- Purpose: to brace the outer part of a flapping wing's thin flat frame, from the leading spar diagonally back to the trailing rim.
- Datum: the inner end of the rib's line, on the frame's upper face. The trailing rim is 27 mm along.
- The leading spar, 1.0 mm thick and 1.4 mm high, crosses the line 0.31 mm from the datum at 48°. A notch under it leaves 0.62 mm of height above the frame.
- The frame is 0.15 mm thick and has slots of 0.2 × 0.85 mm, centred 5 and 19 mm along.
- The whole wing's peak air load is 0.065 N, centred about 10 mm along this rib, and reverses at 25 Hz.
- Needed: 40 a year.

A strip on edge gives the frame depth for very little mass, so I laser-cut this rib from 0.15 mm phenolic laminate and stand it upright.

It is 1.3 mm high beside the spar, just under the spar's own height, and tapers to 0.3 mm at the rim, where little is left to carry. Two tabs, 0.8 mm long, drop through the frame's slots and hold the rib on its line while the glue sets.

At the spar both have to give way. The spar carries the wing's main bending, so it keeps the larger share: its notch leaves about 0.8 mm of its 1.4 mm, and the rib is cut down to a tenon, 0.6 mm high and 1.35 mm long, which passes underneath. The rib's shoulder stops beside the spar. The tenon has less than half of the rib's height beside it, but it is glued to the frame below and the spar above, so it does not stand alone.

The model, in CadQuery:

```python
"""Outer stiffener."""

from math import atan2, cos, degrees, dist, radians, sin
import cadquery as cq

SHEET = 0.15  # panels, frames and ribs
WOOD = 1
GLUE = 0.05  # play of a slot
WING_CORNER = (9.5, -5.2)
HALVING = 0.6  # of the tenons that pass under the stiffeners
RIB_TAB = 0.8
EDGE = (WING_CORNER, (64.4, -8))  # from, to
OUTER = ((46.1, -7.3), (65.2, 11.8))
HEIGHTS = ((2, 1.3), (27, 0.3))  # heights along it
FRAME_TABS = (5, 19)  # tabs in the frame


def heading(a, b):
    return degrees(atan2(b[1] - a[1], b[0] - a[0]))


def crossing(own_line, own, line, thickness):
    """From where to where, along a strip of its own thickness, a strip on that line passes it."""
    a, b = own_line
    angle = radians(heading(*line) - heading(a, b))
    at = dist(a, line[0]) * sin(radians(heading(*line) - heading(a, line[0]))) / sin(angle)
    half = (thickness + GLUE + own * abs(cos(angle))) / abs(sin(angle)) / 2
    return at - half, at + half


front, back = crossing(OUTER, SHEET, EDGE, WOOD)
end, end_height = HEIGHTS[-1]

# Drawn along its line on the frame. Its tenon passes under the next stiffener.
body = (
    cq.Workplane("XY")
    .polyline([(back, 0), (end, 0), (end, end_height), HEIGHTS[0], (back, HEIGHTS[0][1])])
    .close()
    .extrude(SHEET / 2, both=True)
)
tenon = (
    cq.Workplane("XY")
    .box(back - (front + 0.2), HALVING, SHEET, centered=(False, False, True))
    .translate((front + 0.2, 0, 0))
)
tabs = (
    cq.Workplane("XY")
    .pushPoints([(at, 0) for at in FRAME_TABS])
    .rect(RIB_TAB, 2 * SHEET)
    .extrude(SHEET / 2, both=True)
)

result = body.union(tenon).union(tabs)
```
